When someone leans on the hollow plastic grip of a therapy cart, its 3 mm crown must not sag. A steel tube of 20 mm diameter runs through the grip, straight for 178 mm between its bends, and the crown's inner face lies 19 mm above the top of this tube. The hollow narrows upward to about 6 mm at the crown. What is needed is a support between the two that stays with the tube, since the cover is lowered over both at assembly. It has to pass on a hand's 500 N. Build rate: 200 a year.

The support only has to pass a push straight down, so a plain upright strip does the job. I laser cut it from 3 mm steel, which welds to the tube.

It is 18.7 mm high. That leaves 0.3 mm under the crown: the cover still goes on without being lifted by the rib, and touches it as soon as a hand presses. The length of 170 mm keeps it on the tube's straight part, with 4 mm to spare at each end, and supports the crown over more than a hand's width.

Under 500 N the strip sees 500 / (170 x 3) = 1 MPa, so its thickness is a matter of welding and handling. The corners are rounded to 2 mm, so that they don't dig into the plastic. It is powder coated together with the tube.

The part in build123d (millimetres):

```python
"""Handle rib. It stands on the tube, under the grip's crown.

Drawn lying flat, with the origin in the middle of one face: x runs along the tube, y points up and z through the thickness.
"""

from build123d import *

CAP_TOP = 885
CAP_T = 3
DECK_Z = 874
DECK_T = 3
TOP_SPACER = 45
FLOOR_Z = DECK_Z - DECK_T  # the top cap's recess
RAIL_TOP = FLOOR_Z - CAP_T - TOP_SPACER
HANDLE_D = 20
HANDLE_RIB = (170, 3)
HANDLE_FOOT = (24, 50, 20)
HANDLE_Z = RAIL_TOP + HANDLE_FOOT[2] + HANDLE_D / 2
RIB_H = CAP_TOP - CAP_T - 0.3 - HANDLE_Z - HANDLE_D / 2
size = (HANDLE_RIB[0], RIB_H)
thickness = HANDLE_RIB[1]
r = 2
holes = ()

with BuildPart() as piece:
    with BuildSketch():
        RectangleRounded(*size, r) if r else Rectangle(*size)
        for x, y, d in holes:
            with Locations((x, y)):
                Circle(d / 2, mode=Mode.SUBTRACT)
    extrude(amount=thickness)

result = piece.part
```
